In a vacuum filter funnel, filtrate has to cross a neck full of rising air and reach the flask below without touching the neck. This part carries it. Depths are measured down from the lower edge of its seat.

Requirements:
- Close the seat gas-tight all round. The seat is a circle in the funnel's glass, 15.1 mm across at 0, narrowing to 14.0 mm at 1.8 mm above. That glass expands 3.3 millionths a kelvin.
- Go in from below, through a bore of 16.0 mm at depth 70.5, widening to 18.2 mm at 30.5; above that the neck's bore is 17.6 mm.
- Leave 3 mm or more for air all round within the 16.0 to 18.2 mm bore.
- Release the liquid at depth 75.5 or lower, in drops from one place.
- Hold a soft glass-wool plug at the top against full vacuum: 18 N downward if it blocks.
- Withstand solvents, acids (but not hydrofluoric or hot phosphoric acid) and 180 °C.

Yearly need: 2,000.

A gas-tight seat that meets solvents and 180 °C leaves no room for a gasket or glue, so the tube is fused in. It therefore has to match the funnel's expansion, and borosilicate glass 3.3 does.

The stock is drawn tube, 8 mm outside with a 1.5 mm wall. In the 16 mm bore it leaves a 4 mm gap for air. One end is flared hot with a graphite reamer, at 16 degrees a side from 9 mm below the seat's edge, then rolled outward to the 15.1 mm rim. The rim clears the bore by 0.45 mm a side on the way in. Inside, the flare narrows from about 11 mm to 5 mm, which wedges the plug. The seam is 1.9 mm wide, so 18 N puts only about 0.2 MPa of shear on it.

The other end is cut at 36 degrees, so drops gather at one point, 79 mm below the seat's edge. Its edges are fire-polished to R0.5.

The part in FreeCAD (millimetres):

```python
"""Drip tube. Heights run up from the drip point, at 0; the lower edge of the seat is at 79."""

import FreeCAD as App
import Part
from FreeCAD import Vector
from math import radians, sin, tan

TAPER_R = 12  # where a straight tube runs into a taper
DRIP_D = 8
DRIP_WALL = 1.5
FLARE_H = 70  # where it starts to widen
FLARE_ANGLE = 16
TIP_ANGLE = 36
TIP_MELT = 0.5  # what the flame takes off the cut point
EDGE_R = 0.5  # fire-polished tube ends
ROOF_H = 79  # top of the gas passage
ROOF_R = 1.2
LIP_H = 80.2  # where the flare's bore turns outward
LIP_ANGLE = 20  # it drains toward the drip tube
SEAM_D = 15.1  # rim of the flare, where it is fused to the funnel's glass
SEAM_TOP_D = 14  # the seam lies about square to the wall
drip_r = DRIP_D / 2
heel_z = DRIP_D * tan(radians(TIP_ANGLE)) - TIP_MELT
blank_z = -2 * TIP_MELT  # the tube starts a little below its slanted tip


def flare_r(h, wall=0):
    """Radius of the drip tube's flare at a height: outside, or a wall further in."""
    return drip_r - wall + (h - FLARE_H) * tan(radians(FLARE_ANGLE))


def lip_h(r):
    """Height of the ring seal's upper face at a radius."""
    return LIP_H + (r - lip_r) * tan(radians(LIP_ANGLE))


lip_r = flare_r(LIP_H, DRIP_WALL)
SEAM = [(SEAM_D / 2, ROOF_H), (SEAM_TOP_D / 2, lip_h(SEAM_TOP_D / 2))]
DRIP_OUTER = [(drip_r, blank_z), (drip_r, FLARE_H, TAPER_R), (flare_r(ROOF_H), ROOF_H, ROOF_R)]
DRIP_INNER = [(drip_r - DRIP_WALL, blank_z), (drip_r - DRIP_WALL, FLARE_H, TAPER_R), (lip_r, LIP_H, ROOF_R + DRIP_WALL)]


def half_section(corners):
    """The face inside a profile, with its corners rounded."""
    points = [Vector(corner[0], 0, corner[1]) for corner in corners]
    edges = []
    first = last = points[0]
    for i in range(1, len(corners)):
        p = points[i]
        if len(corners[i]) == 3:
            radius = corners[i][2]
            back = (points[i - 1] - p).normalize()
            ahead = (points[i + 1] - p).normalize()
            half_angle = back.getAngle(ahead) / 2
            reach = radius / tan(half_angle)
            start = p + back * reach
            end = p + ahead * reach
            middle = p + (back + ahead).normalize() * (radius / sin(half_angle) - radius)
            edges.append(Part.LineSegment(last, start).toShape())
            edges.append(Part.Arc(start, middle, end).toShape())
            last = end
        else:
            edges.append(Part.LineSegment(last, p).toShape())
            last = p
    edges.append(Part.LineSegment(last, first).toShape())
    return Part.Face(Part.Wire(edges))


# Shank and flare
drip_tube = half_section(DRIP_OUTER + SEAM + DRIP_INNER[::-1]).revolve(Vector(0, 0, 0), Vector(0, 0, 1), 360)

# Slanted, fire-polished tip
overrun = (DRIP_D - drip_r) * tan(radians(TIP_ANGLE))
low = Vector(-DRIP_D, -DRIP_D, -TIP_MELT - overrun)
corner = Vector(DRIP_D, -DRIP_D, -TIP_MELT - overrun)
high = Vector(DRIP_D, -DRIP_D, heel_z + overrun)
wedge = Part.Face(Part.makePolygon([low, corner, high, low])).extrude(Vector(0, 2 * DRIP_D, 0))
drip_tube = drip_tube.cut(wedge)
tip_edges = [e for e in drip_tube.Edges if isinstance(e.Curve, Part.Ellipse)]
drip_tube = drip_tube.makeFillet(EDGE_R, tip_edges)

result = drip_tube
Part.show(result)
```
